The power transistors of a small motor drive sit on a circuit board above an aluminium floor. Design the piece that leads their heat, allowed at 3 W, across the gap. It must also insulate, because the board has bare joints underneath.

The gap is 1.2 mm high. The bay in the floor lies between radii 33 and 48 mm about the motor's axis, from 145° to 215°, and its outer corners are rounded by 4.8 mm. Inside radius 33 mm the floor drops into a well, where the motor's encoder ring turns: its radius is 32.25 mm, and its top is 0.1 mm below the floor. Nothing may touch it. The board is screwed down on lugs on both sides of the bay, and it must come off again for repair. The piece has to stay in place while the board is lowered. Quantity: 500 a year, one a motor.

Bare solder joints and a fixed gap call for something soft. A filled silicone sheet conducts about 3 W/mK, insulates, and moulds itself round the joints.

It is 1.5 mm thick for a 1.2 mm gap. The board squeezes it by a fifth, which keeps contact on both faces despite the tolerances of board and floor.

The outline is a ring sector from radius 35.5 to 46 mm, over 64° from 148° to 212°. It fills most of the bay and leaves at least 2 mm at the edges; how far the squeezed material spreads is to be tested. Its corners are rounded to the bay's own radius. The area is about 460 mm², so the resistance is 0.0012 / (3 × 0.00046) = 0.9 K/W, and 3 W cost just under 3 K.

The room at the edges keeps the pad off the encoder ring. Silicone keeps its volume, so the squeeze widens the 10.5 mm strip by 10.5 × 0.3 / 1.2 = 2.6 mm, about 1.3 mm a side. The pad then reaches from radius 34.2 to 47.3 mm and stays on the floor; the test of the spread must confirm it. A pad from 33.5 to 47 mm would cost only about 2 K, but it would grow by about 1.7 mm a side: its inner edge would reach radius 31.8 mm and lie over the turning ring.

The sheet is self-adhesive, so the pad stays on the floor when the board is lowered or lifted. It is cut flat from stock, with no other work.

The part in CadQuery (millimetres):

```python
"""Thermal pad."""

from math import cos, radians, sin
import cadquery as cq

OD = 120
LUG_CUTTER = 9.525
PAD_THICK = 1.5
PAD_RADII = (35.5, 46)  # squeezed, it spreads by about 1.3 mm a side and must stay off the encoder ring
PAD_FROM = 148
PAD_SPAN = 64


def polar(r, angle):
    return r * cos(radians(angle)), r * sin(radians(angle))


sector = (
    cq.Workplane("XY")
    .polyline([(0, 0), polar(OD, PAD_FROM), polar(OD, PAD_FROM + PAD_SPAN)])
    .close()
    .extrude(PAD_THICK)
)

pad = (
    cq.Workplane("XY")
    .circle(PAD_RADII[1])
    .circle(PAD_RADII[0])
    .extrude(PAD_THICK)
    .intersect(sector)
    .edges("|Z")
    .fillet(LUG_CUTTER / 2)
)

result = pad
```
